Thirty times a year we need the horizontal tube of a three-port vacuum cross. Zero is the point where the axes meet.

- **Ends:** each is pushed into a flange socket 48.7 mm wide. The shoulders lie 101.5 mm to the left and 106.5 mm to the right.
- **Above:** a vertical tube, 40 mm outside and 36 mm inside, sits on the outside in a fitted saddle.
- **Below:** another, 34 mm outside and 28 mm inside, sits in the same way and carries everything.

The two vertical tubes share one axis, because users look straight down through them. Their saddles are welded from outside and must fuse through to the bore. The worst loads are 400 N sideways, 88 mm above the axis, and a 50 N pump, 201.5 mm to the right. It is baked at 150 °C.

The sockets call for standard 48.3 mm tube (ISO 1127), which I take in 304L with a 3.2 mm wall. The pump's 10 Nm gives only 10,100 / 4,797 mm³ = 2 MPa in the full section. The wall is there for the knock, which has to pass into the lower tube round the edge of an opening. I estimate a peak of about 110 MPa there, still to be tested, against a yield of 170 cold and about 130 at the bake's 150 °C.

The tube is sawn and faced to 208 mm, so that both ends reach their shoulders.

The openings are 36 mm above and 28 mm below, equal to the bores of the vertical tubes. No step is left, and the weld root melts at the very edge of each hole. Both are milled in one set-up, which keeps them in line for the view.

The part in CadQuery (millimetres):

```python
"""Cross tube."""

import cadquery as cq

CROSS_D, CROSS_REACH = 48.3, 99.5  # DN40 tube (ISO 1127)
UPRIGHT_D = 40
NECK_D = 34
CROSS_WALL = 3.2  # bears the bending round the neck's opening
UPRIGHT_WALL, NECK_WALL = 2, 3
UPRIGHT_BORE, NECK_BORE = UPRIGHT_D - 2 * UPRIGHT_WALL, NECK_D - 2 * NECK_WALL
LEFT_SOCKET = 2
RIGHT_SOCKET = 7  # keeps the weld 9 mm from the right flange's seal recess and screw threads
LEFT_END = CROSS_REACH + LEFT_SOCKET
RIGHT_END = CROSS_REACH + RIGHT_SOCKET

tube = (
    cq.Workplane("YZ", origin=(-LEFT_END, 0, 0))
    .circle(CROSS_D / 2)
    .circle(CROSS_D / 2 - CROSS_WALL)
    .extrude(LEFT_END + RIGHT_END)
)
for bore, way in ((UPRIGHT_BORE, 1), (NECK_BORE, -1)):  # an opening for each branch
    tube = tube.cut(cq.Workplane("XY").circle(bore / 2).extrude(way * CROSS_D))

result = tube
```
